We need the outer flank of a hollow column that forms one end of a bookcase cabinet. It is seen from the side, and the same part should fit the left and the right column.

Measure from its foot, 4 mm above the floor, and its front edge. The column ends level with the cabinet's top, at 2286 mm. Three spacers meet the inner face, with 8 mm dowels 69 and 133 mm behind the front at heights 61 and 2225, and 165 and 229 mm behind it at height 1143. A stile covers the front edge from 115 to 2171, with dowels at 243, 843, 1443 and 2043, 9 mm in from the outer face. Below and above it a face rail, 115 mm high, covers the rest, drawn against the edge by a bolt and a cam in the end spacer. A glide sits under the foot, 275 mm back, and bears about 260 N.

Inside the column's line, the cabinet's back and its screw heads end 292 mm behind the front and should not show. Heated living room. 1600 a year.

The flank has to hide the back's edge and its screw heads, so I make it 292 mm deep, right to the line where they end. It is 18 mm edge-glued pine, 2286 mm long, with the grain upright. That puts the stile's dowels in the middle of its edge, with 5 mm of wood on each side.

The spacer dowels go 12 mm into the face and leave 6 mm, so nothing shows outside. Those in the front edge go 20 mm deep.

All the dowel holes are symmetrical about mid-height. Turned end over end, the board fits the other column. Only the glide would spoil that, so each end gets a 2 mm pilot for its screw, and the upper one stays empty. One sawn section and one drilling jig then cover both hands.

CAD program (CadQuery, mm):

```python
"""Outer side, as it stands in the left column.

The origin is on the front edge at mid-height, 1143 mm above the foot, and in the middle of the thickness.
y runs backward, z upward, and the inner face looks to +X.
"""

import cadquery as cq

HEIGHT = 2290
DEPTH = 310
THICK = 25
BOARD = 18
RAIL_H = 115
BACK_T = 3
GLIDE_H = 4
GLIDE_WEB = 3
GLIDE_IN = 12
DOWEL_D = 8
DOWEL_FACE = 12
DOWEL_EDGE = 20
CAM_AXIS = 9
PITCH = 32
FIRST = 37
SMALL_SCREW = 20
SMALL_PILOT_D = 2
TIP_ROOM = 1  # a pilot runs on past its screw
SPACER_DOWEL_Y = (FIRST + 4 * PITCH, FIRST + 6 * PITCH)  # close together, so that the sides can swell
END_DOWEL_Y = (FIRST + PITCH, FIRST + 3 * PITCH)  # the same in an end spacer, near its cam
STILE_DOWEL_Z = (-900, -300, 300, 900)
BACK_HEAD_H = 2
SIDE_H = HEIGHT - GLIDE_H
STILE_H = SIDE_H - 2 * RAIL_H
OUTER_D = DEPTH - BOARD
PANEL_D = OUTER_D - BACK_T - BACK_HEAD_H
Z_SPACER = (STILE_H + RAIL_H - THICK) / 2 + CAM_AXIS  # from a column's middle: an end spacer's bolt meets the middle of its rail

COLUMN_DOWELS = [(y, 0) for y in SPACER_DOWEL_Y] + [(y, z) for z in (-Z_SPACER, Z_SPACER) for y in END_DOWEL_Y]
FRONT_DOWELS = [(0, z) for z in STILE_DOWEL_Z]

side = cq.Workplane("XY").box(BOARD, OUTER_D, SIDE_H, centered=(True, False, True))

column_holes = (
    cq.Workplane("YZ", origin=(BOARD / 2, 0, 0))
    .pushPoints(COLUMN_DOWELS)
    .circle(DOWEL_D / 2)
    .extrude(-DOWEL_FACE)
)
front_holes = (
    cq.Workplane("XZ")
    .pushPoints(FRONT_DOWELS)
    .circle(DOWEL_D / 2)
    .extrude(-DOWEL_EDGE)
)
# the glide's web takes up the first part of its screw
glide_hole = (
    cq.Workplane("XY", origin=(0, PANEL_D - GLIDE_IN, -SIDE_H / 2))
    .circle(SMALL_PILOT_D / 2)
    .extrude(SMALL_SCREW + TIP_ROOM - GLIDE_WEB)
)

result = (
    side.cut(column_holes)
    .cut(front_holes)
    .cut(glide_hole)
    .cut(glide_hole.mirror("XY"))
)
```
